In a toy's hoop drive, this compound gear takes the motor's speed down by 2.7 and hands it on. All stations run along its pin from the left thrust face.

- Pin: 1 mm steel, fixed; thrust faces at 0 and 5.7.
- Input: nylon motor pinion, 10 teeth, module 0.3, shifted out by 0.35 module, from 0.1 to 2.1, centre distance 5.55.
- Output: nylon wheel, 36 teeth, module 0.3, shifted in by 0.35 module, from 4.1 to 5.5, centre distance 6.9.
- In between, a 16.1 mm wheel turns at 2.25 to 3.85, its axis 11.6 away.
- Speed 8,400 rpm. Torque 3.9 mN m at worst.
- Runs dry and should be quiet.
- Yearly need: 100,000.

At 8,400 rpm on a bare steel pin, friction matters most, so I use acetal, moulded to size. It also pairs well with the two nylon mates.

A ratio of 2.7 from ten teeth gives a 27-tooth wheel, which fits the 5.55 centre distance. The output pinion has ten teeth, shifted out to thicken their roots. Its load is 3.9 / 1.5 = 2.6 N, or 2.6 / (1.4 × 0.3 × 0.3) = 21 MPa over the mate's 1.4 mm face.

The big neighbour sets the layout. The 27-tooth wheel is 8.5 mm across and would overlap it seen from the end, so it sits at 0.2 to 1.5, 0.75 mm short of it. Only the slim pinion, 3.75 across, passes its rim, and it runs the whole way to 5.5 to reach the next wheel.

That leaves 0.4 mm of end play. The 1.06 bore has lead-ins, and a 0.4 mm recess in the wheel's face hides the gate.

CAD program (CadQuery, mm):

```python
"""First gear, built along z. The left thrust face lies at z = 0.6, so a station along the pin is z less 0.6."""

import math
import cadquery as cq

MODULE = 0.3
SHIFT = 0.35
TIP_CUT = 0.1
BACKLASH = 0.04
PINION_TEETH = 10
FIRST_TEETH = 27
FIRST_X = (0.8, 2.1, 6.1)
GEAR_BORE_D = 1.06
GATE_SINK = 0.4


def polar(radius, degrees):
    return radius * math.cos(math.radians(degrees)), radius * math.sin(math.radians(degrees))


def slope(height, degrees):
    return height * math.tan(math.radians(degrees))


def tip_r(teeth):
    return MODULE * (teeth / 2 + 1 + (SHIFT - TIP_CUT if teeth == PINION_TEETH else -SHIFT))


def toothed(teeth, z0, z1):
    """Involute teeth of 20 degrees, the first on +x; pinions are shifted out and wheels in."""
    shift, angle = SHIFT if teeth == PINION_TEETH else -SHIFT, math.radians(20)
    pitch = MODULE * teeth / 2
    base, tip, root = pitch * math.cos(angle), tip_r(teeth), pitch + MODULE * (shift - 1.25)
    involute = lambda a: math.tan(a) - a
    thickness = MODULE * (math.pi / 2 + 2 * shift * math.tan(angle)) - BACKLASH
    half = lambda r: math.degrees(thickness / (2 * pitch) + involute(angle) - involute(math.acos(min(base / r, 1))))
    middle = (base + tip) / 2

    outline = cq.Workplane("XY", origin=(0, 0, z0)).moveTo(*polar(root, -half(base)))
    for k in range(teeth):
        turn = k * 360 / teeth
        if k:
            outline = outline.lineTo(*polar(root, turn - half(base)))
        outline = (
            outline.lineTo(*polar(base, turn - half(base)))
            .threePointArc(polar(middle, turn - half(middle)), polar(tip, turn - half(tip)))
            .lineTo(*polar(tip, turn + half(tip)))
            .threePointArc(polar(middle, turn + half(middle)), polar(base, turn + half(base)))
            .lineTo(*polar(root, turn + half(base)))
        )
    return outline.close().extrude(z1 - z0)


def turned(points):
    """Revolves a profile of (radius, z) points about the z axis."""
    return cq.Workplane("XZ").polyline(points).close().revolve(360, (0, 0, 0), (0, 1, 0))


def bore(d, z0, z1):
    """A through hole with a lead-in at each end."""
    r, mouth = d / 2, d / 2 + slope(0.3, 30)
    return turned([(0, z0), (mouth, z0), (r, z0 + 0.3), (r, z1 - 0.3), (mouth, z1), (0, z1)])


def recess(wheel_r, hub_d, face, depth):
    """Thins a wheel between its hub and its rim."""
    inner, outer, draft = hub_d / 2, wheel_r - 1.5, slope(depth, 5)
    return turned([(inner, face), (outer + draft, face), (outer, face + depth), (inner + draft, face + depth)])


result = (
    toothed(FIRST_TEETH, *FIRST_X[:2])
    .union(toothed(PINION_TEETH, *FIRST_X[1:]))
    .cut(bore(GEAR_BORE_D, FIRST_X[0], FIRST_X[2]))
    .cut(recess(tip_r(FIRST_TEETH), 2.4, FIRST_X[0], GATE_SINK))
)
```
